Plastic fittings stand on the cloth of a therapy glove and are pulled and tipped by air bellows. Behind the cloth, on the wearer's side, this part keeps their studs from tearing out.

- Each fitting has two PP studs, 2.8 mm thick, 7 mm apart. Their ends are melted into heads after this part is on.
- Worst pull on one stud: about 19 N, from 23 N acting 15 mm above the cloth; about 29 N on both together.
- The cloth is 2 mm foam neoprene, in one layer or two.
- A hand lies against it: nothing may stand proud of the cloth's inner face. A felt disc of 17 mm usually covers it.
- One shape for all fittings.
- 360,000 a year.

Two separate washers would press into the foam, so one disc joins both studs and spreads the pull. At 15 mm across it presses on the foam with about 29 / 163 = 0.18 MPa, and the 17 mm felt still covers its edge. Being round, it has no corner to feel through the glove.

It is 1 mm thick and sinks into the foam until it is flush. The edge that goes in first is rounded to 0.5 mm, so it does not cut the cloth.

The two holes are 3 mm, a loose fit on the 2.8 mm studs. On the wearer's side each is countersunk to 5 mm over a depth of 0.7, which lets the melted head fill the cone and end flush. PA6 melts well above PP, so the plate keeps its shape while the studs are formed. At 360,000 a year it is injection moulded.

CAD program (FreeCAD, mm):

```python
"""Backing plate."""

import FreeCAD as App
import Part
from FreeCAD import Vector

STUD_D, STUD_PITCH, STUD_HOLE, STUD_HEAD = 2.8, 7, 3, (5, 0.7)
PLATE_D = 15
PLATE_T = 1

head_d, head_h = STUD_HEAD
part = Part.makeCylinder(PLATE_D / 2, PLATE_T)
top_edges = [e for e in part.Edges if e.CenterOfMass.z > PLATE_T - 0.01]
part = part.makeFillet(PLATE_T / 2, top_edges)
for x in (-STUD_PITCH / 2, STUD_PITCH / 2):
    pos = Vector(x, 0, 0)
    part = part.cut(Part.makeCylinder(STUD_HOLE / 2, PLATE_T, pos))
    part = part.cut(Part.makeCone(head_d / 2, STUD_D / 2, head_h, pos))

result = part.removeSplitter()
Part.show(result)
```
